This part catches the ash of a tabletop grill, which stands in it on two legs. The grill is for a fireproof base outdoors, and the part lies flat on that base. Heights are from the face that the legs stand on.

- Legs: 180 mm long, 174 mm apart over their outer faces, with level shelves between them and the bowl, tops at height 16.
- Each leg's last 6 mm at the rear rises to height 17.5, with 45° ramps.
- The bowl's rear edge, 50 mm behind the middle, ends at height 12.8; ash must pass under it as the part is withdrawn.

It must:
- pull off to the rear, cold, with 20 N or less, and stop in the right place when pushed on;
- come along when the grill is lifted, and stay on to a 30° tilt;
- let air in at the front;
- stand 300 °C and weigh little.

Yearly need: 2,000.

The legs press straight through the floor onto the fireproof base, so the sheet carries no bending and 0.5 mm DC01 will do, folded and painted with stove paint.

The sides are 176 mm apart, 1 mm clear of each leg. Their lips turn in 5 mm, with undersides at height 18: 0.5 mm above the raised leg ends, so the standing grill lets the tray slide. When the grill is lifted the tray drops 2 mm onto the shelves. The lips stop 6 mm short at the rear, and their ends then hang in front of the raised leg ends.

A 10 mm end wall at the rear meets the legs and sets the position. It is lower than the bowl's edge, so ash no deeper than the wall passes beneath. A 40 mm wide pull folds outward from its top. The front stays open for air, which means carrying the grill level. Lips, pull and end wall are folded before the sides, which then need a gooseneck punch.

CAD program (CadQuery, mm):

```python
"""Ash tray. Its end wall meets the legs. Its lips clear the nibs, the raised leg ends, while the grill stands, and drop onto the shelves when it is lifted.

z = 0 is the floor's underside, SHEET below the face that the legs stand on. The rear is at +x, and the legs' middle at x = SHEET / 2.
"""

import cadquery as cq

SHEET = 0.5  # side walls and tray
BEND = 2 * SHEET  # outside radius; the inside radius is one thickness
CORNER_R = 2
FOOT_L = 180
LEG_H = 16
NIB_L = 6
NIB_H = 1.5
NIB_PLAY = 0.5
TRAY_W = 176
TRAY_LIP, TRAY_END = 5, 10  # lips, and the end wall at the back
PULL_W, PULL_L, PULL_R = 40, 12, 5  # the tray's pull

length, width, height = FOOT_L - SHEET, TRAY_W + 2 * SHEET, LEG_H + NIB_H + NIB_PLAY + 2 * SHEET
back = length / 2
end_top = TRAY_END - SHEET + BEND

# Floor, side walls and lips: a rounded tube, opened along the top
inside = (
    cq.Workplane("XY", origin=(0, 0, SHEET))
    .box(length, width - 2 * SHEET, height - 2 * SHEET, centered=(True, True, False))
    .edges("|X")
    .fillet(BEND - SHEET)
)
opening = cq.Workplane("XY", origin=(0, 0, height - BEND)).box(
    length, TRAY_W - 2 * TRAY_LIP, BEND, centered=(True, True, False)
)
# The lips stop short of the back
notch = cq.Workplane("XY", origin=(back - NIB_L, 0, height - BEND)).box(
    NIB_L, width, BEND, centered=(False, True, False)
)
tray = (
    cq.Workplane("XY")
    .box(length, width, height, centered=(True, True, False))
    .edges("|X")
    .fillet(BEND)
    .cut(inside)
    .cut(opening)
    .cut(notch)
    .edges("|Z")
    .filter(lambda e: e.Center().z > height - BEND and abs(e.Center().y) < TRAY_W / 2 - TRAY_LIP + 0.1)
    .fillet(CORNER_R)
)

# End wall, bent up from the floor
end = (
    cq.Workplane("XZ")
    .moveTo(back - BEND, 0)
    .lineTo(back, 0)
    .tangentArcPoint((BEND, BEND))
    .lineTo(back + BEND, end_top)
    .lineTo(back + BEND - SHEET, end_top)
    .lineTo(back + BEND - SHEET, BEND)
    .tangentArcPoint((SHEET - BEND, SHEET - BEND))
    .lineTo(back - BEND, SHEET)
    .close()
    .extrude((TRAY_W - 2 * SHEET) / 2, both=True)
    .edges("|X and >Z")
    .fillet(CORNER_R)
)

# Pull, bent outwards from the end wall
pull_root = back + BEND + SHEET
pull = (
    cq.Workplane("XZ")
    .moveTo(back + BEND, end_top - BEND)
    .lineTo(back + BEND, end_top)
    .tangentArcPoint((SHEET, SHEET))
    .lineTo(pull_root + PULL_L, end_top + SHEET)
    .lineTo(pull_root + PULL_L, end_top + BEND)
    .lineTo(pull_root, end_top + BEND)
    .tangentArcPoint((-BEND, -BEND))
    .lineTo(back + BEND - SHEET, end_top - BEND)
    .close()
    .extrude(PULL_W / 2, both=True)
    .edges("|Z and >X")
    .fillet(PULL_R)
)

result = tray.union(end).union(pull)
```
